- For a racing simulator: the piece that holds the steering motor between the two cheeks of the wheel mount.
- Datum: the motor's axis and its flange face, which looks at the driver.
- Motor: 110 mm square flange, 95 mm pilot standing 3 mm proud, four M8 threads on a 130 mm circle at 45°. It weighs 6.5 kg and its body lies ahead of the flange.
- Cheeks: parallel, inner faces 199.9 mm apart, with M6 clearance holes 23 mm ahead of the flange face. On each side these lie 45 and 27 mm above the axis and 37 mm below it. Screws come from outside.
- The highest screw on each side also holds a screen bracket, which may be taken off separately.
- Torque: 12 N m peak, reversing.
- 60 a year, used indoors.

The torque reaches the cheeks as a pair of forces 200 mm apart, only 60 N each way, so thin sheet is enough if it is held at both sides. I fold a shallow channel from 3.04 mm DC01: a web on the motor's face and two flanges forward along the cheeks.

The web is 112 mm high, just over the motor's flange. Its 95.3 mm hole centres the motor on its pilot, and four 9 mm holes pass the M8 screws, which go in from the driver's side. Above and below the pilot, 8 mm of sheet is left.

The flanges are 38 mm deep, which puts the cheek screws 12 mm from their front edge. Each holds three M6 clinch nuts, so no spanner is needed beside the motor. The top pair also serves the screen brackets, so they come off while the other four screws keep the motor in place.

The channel is 199.3 mm wide over its flanges, 0.3 mm less on each side than the gap between the cheeks. At the full 199.9 mm, nothing would be left for paint or for the tolerance of the folds. The screws draw the cheeks onto it.

The part in FreeCAD (millimetres):

```python
"""Drive plate."""

import math

import FreeCAD as App
import Part
from FreeCAD import Vector

SHEET = 3.04
PLAY = 0.3  # between each flange and its cheek, for paint and folds; the screws close it
WHEEL_Z = 892
DRIVE_Y = 208
DRIVE_PCD = 130
DRIVE_PILOT = 95
CHEEK_X = 103
CHEEK_SCREW_Y = (231, 331, 432)
CHEEK_SCREW_Z = 937
DRIVE_PLATE_SCREWS = ((231, 919), (231, 855))
SIDES = (-1, 1)
CLINCH_NUTS = {4: (5.4, 7.9, 2), 5: (6.4, 8.7, 2), 6: (8.7, 11, 4)}  # hole, body and height


def sin(angle):
    return math.sin(math.radians(angle))


def cos(angle):
    return math.cos(math.radians(angle))


def polar(radius, angle, centre=(0, 0)):
    return centre[0] + radius * cos(angle), centre[1] + radius * sin(angle)


def circle_of(diameter, count, first=0, centre=(0, 0)):
    return [polar(diameter / 2, first + 360 * k / count, centre) for k in range(count)]


def clinched(at, along, d, thickness):
    """For a clinch nut on the sheet's far face."""
    return Part.makeCylinder(CLINCH_NUTS[d][0] / 2, thickness + 2, Vector(*at) - Vector(*along), Vector(*along))


DRIVE_PLATE_X, DRIVE_PLATE_Y = CHEEK_X - SHEET - PLAY, DRIVE_Y - SHEET


def drive_plate_sheet():
    """Its origin is on the motor's axis, in the web's face toward the driver, 3.04 behind the motor's flange face; z points forward and y down."""
    inner, outer = SHEET, 2 * SHEET  # bend radii
    bend_x = DRIVE_PLATE_X - outer

    def point(x, z):
        return Vector(x, -56, z)

    def line(a, b):
        return Part.LineSegment(point(*a), point(*b)).toShape()

    def bend(side, radius, first, last):
        angles = (first, (first + last) / 2, last)
        points = [polar(radius, angle, (bend_x, outer)) for angle in angles]
        return Part.Arc(*[point(side * x, z) for x, z in points]).toShape()

    section = Part.Wire([
        line((-bend_x, 0), (bend_x, 0)),
        bend(1, outer, -90, 0),
        line((DRIVE_PLATE_X, outer), (DRIVE_PLATE_X, 38)),
        line((DRIVE_PLATE_X, 38), (DRIVE_PLATE_X - SHEET, 38)),
        line((DRIVE_PLATE_X - SHEET, 38), (DRIVE_PLATE_X - SHEET, outer)),
        bend(1, inner, 0, -90),
        line((bend_x, SHEET), (-bend_x, SHEET)),
        bend(-1, inner, -90, 0),
        line((-DRIVE_PLATE_X + SHEET, outer), (-DRIVE_PLATE_X + SHEET, 38)),
        line((-DRIVE_PLATE_X + SHEET, 38), (-DRIVE_PLATE_X, 38)),
        line((-DRIVE_PLATE_X, 38), (-DRIVE_PLATE_X, outer)),
        bend(-1, outer, 0, -90),
    ])
    sheet = Part.Face(section).extrude(Vector(0, 112, 0))

    # Upper corners of the flanges
    corners = [e for e in sheet.Edges if abs(e.CenterOfMass.z - 38) < 1e-4 and abs(abs(e.CenterOfMass.y) - 56) < 1e-4]
    sheet = sheet.makeFillet(6, corners)

    holes = [Part.makeCylinder((DRIVE_PILOT + 0.3) / 2, SHEET + 2, Vector(0, 0, -1))]
    holes += [Part.makeCylinder(9 / 2, SHEET + 2, Vector(x, y, -1)) for x, y in circle_of(DRIVE_PCD, 4, 45)]
    return sheet.cut(holes)


DRIVE_PLATE_HOLES = [
    clinched((s * DRIVE_PLATE_X, WHEEL_Z - z, y - DRIVE_PLATE_Y), (-s, 0, 0), 6, SHEET)
    for s in SIDES
    for y, z in (*DRIVE_PLATE_SCREWS, (CHEEK_SCREW_Y[0], CHEEK_SCREW_Z))
]

result = drive_plate_sheet().cut(DRIVE_PLATE_HOLES)
Part.show(result)
```
